Two satellite booms are let out together by cords wound on one small drum, which a gear train holds back. Design that drum, three a year. It turns between two brass plates, 30 mm apart and 2.28 mm thick, with 4 mm pivot holes. Heights count from the lower plate. The cords are 2.2 mm thick and leave on opposite sides, at 20.5 and 25.5 mm; each pays out about 65 mm, ideally in about one turn, and must be tied on securely. Each may pull with 470 N. A gear with a 12 mm bore, 7 mm thick, sits from 1 to 8 mm up and must not slip. Between 10 and 14 mm a neighbouring wheel comes within 16 mm of the axis.

With about one turn for 65 mm, the cord has to lie at about 10 mm radius. Both cords turn the drum the same way, so the gear sees 2 × 470 N × 10 mm = 9.4 N m. But 65 mm is 1.03 turns, so when wound in, the last of each cord lies on its own first turn, at about 12 mm, and there the gear sees up to 2 × 470 N × 12 mm = 11.3 N m. I turn shaft, gear seat and both grooves from one piece of 303 stainless, with no joint between cords and gear but the press fit.

The gear's seat is 12.04 mm, a 0.04 mm press, and the gear stops against a 15 mm shoulder at 8 mm. At a friction of 0.1, 11.3 N m needs a pressure of 11,300 / (0.1 × 6 × π × 12 × 7) = 71 MPa; this press gives well over 100 MPa, even in a brass gear. That 15 mm neck passes well inside the neighbouring wheel. Above it the grooves are 3 mm wide with floors of 8.9 mm radius, between flanges of 14 mm radius. A 2.5 mm hole crosses each groove through the middle, so the cord is tied through the drum and doesn't rely on friction. The flanges are this high for the end of each cord: where it lies on the first turn it reaches out to 13.3 mm. With flanges of 12 mm its middle would be level with their rims, and it could slip off.

The pivots are 3.95 mm, and the body is 0.1 mm short of each plate, so it turns freely. Tumbling takes off the outer edges that would cut the cord, but it doesn't reach the mouths of the cross holes, at the bottom of grooves 3 mm wide and 5.1 mm deep. Tumbling alone would leave these sharp, just where each loaded cord turns a right angle. So all four mouths are rounded by hand with a small burr, to 0.5 mm where the cord turns onto the floor, and polished with abrasive cord before a cord is tied on. At the sides the groove's walls stand only 0.25 mm from the hole, and the round ends there.

CAD program (build123d, mm):

```python
"""Cord pulley."""

from build123d import *

GEAR_PRESS = 0.04
RUN = 0.05  # play of a running fit
EDGE_BREAK = 0.4  # chamfer on a cut edge that a hand meets
CORD_D = 2.2
GREAT_WHEEL = (1, 68, 7, 12)
WHEEL_LEVELS = (1, 10)
PILLAR_H = 30
END_SHAKE = 0.1
DRUM_CORD_R = 10
CORD_LEVELS = (20.5, 25.5)
PULLEY_PIVOT = 4
CORD_MOUTH = 0.5  # round over which each cord turns from its hole onto the groove's floor


def polar(r, az, z=0):
    return Rot(0, 0, az) * Pos(r, 0, z)


def radial(az, r, z):
    return polar(r, az, z) * Rot(0, 90, 0)


def outline(*points, on=Plane.XY, rounds=None, breaks=()):
    """A face through points. A third number is the radius of the arc that arrives there, positive clockwise; rounds gives corners their radius, and breaks lists those that are chamfered."""
    with BuildSketch() as sketch:
        with BuildLine():
            for a, b in zip(points, points[1:] + points[:1]):
                RadiusArc(a[:2], b[:2], b[2]) if len(b) == 3 else Line(a[:2], b[:2])
        make_face()
        for k, radius in (rounds or {}).items():
            fillet(sketch.vertices().sort_by_distance(points[k][:2])[0], radius)
        for k in breaks:
            chamfer(sketch.vertices().sort_by_distance(points[k][:2])[0], EDGE_BREAK)
    face = sketch.face()
    return on * (face if face.normal_at().Z > 0 else -face)


def section(*points, rounds=None, breaks=()):
    """Half the section of a round piece, as (radius, height)."""
    return outline(*points, on=Plane.XZ, rounds=rounds, breaks=breaks)


def cut(places, *points):
    with Locations(*places):
        add(Solid.revolve(section(*points), 360, Axis.Z), mode=Mode.SUBTRACT)


def drill(places, d, depth, point=False, above=1):
    cut(places, (0, above), (d / 2, above), (d / 2, -depth), (0, -depth - 0.3 * d * point))


def pivoted(d, *points, foot=2):
    """The section of an arbor, with a pivot in each plate."""
    r, top = (d - RUN) / 2, PILLAR_H - END_SHAKE
    return section((0, -foot), (r, -foot), (r, END_SHAKE), (points[0][0], END_SHAKE), *points[1:], (points[-1][0], top), (r, top), (r, top + 2.2), (0, top + 2.2))


# The flanges also hold the end of each cord, which lies on its own first turn
seat_r, floor, flange = (GREAT_WHEEL[3] + GEAR_PRESS) / 2, DRUM_CORD_R - CORD_D / 2, DRUM_CORD_R + 4
shoulder, first, last = WHEEL_LEVELS[0] + GREAT_WHEEL[2], CORD_LEVELS[0] - 3, CORD_LEVELS[1] + 3
sides = [first, *[z + side * 1.5 for z in CORD_LEVELS for side in (-1, 1)], last]  # lower and upper side of each flange in turn
with BuildPart() as pulley:
    revolve(pivoted(PULLEY_PIVOT, (seat_r - 0.3, 0), (seat_r, 0.8), (seat_r, shoulder), (7.5, shoulder), (7.5, first), (floor, first), (floor, last), (3.5, last)), Axis.Z)
    drill([radial(90, floor, z) for z in CORD_LEVELS], 2.5, 2 * floor + 1)  # each cord is tied through its groove
    fillet([edge for edge in pulley.edges() if abs(edge.center().Y) > 1], CORD_MOUTH)  # the holes' mouths, rounded and polished by hand
    for low, high in zip(sides[::2], sides[1::2]):  # the flanges come last, so that the rounds end at the grooves' walls
        revolve(section((0, low), (flange, low), (flange, high), (0, high)), Axis.Z)

result = pulley.part
```
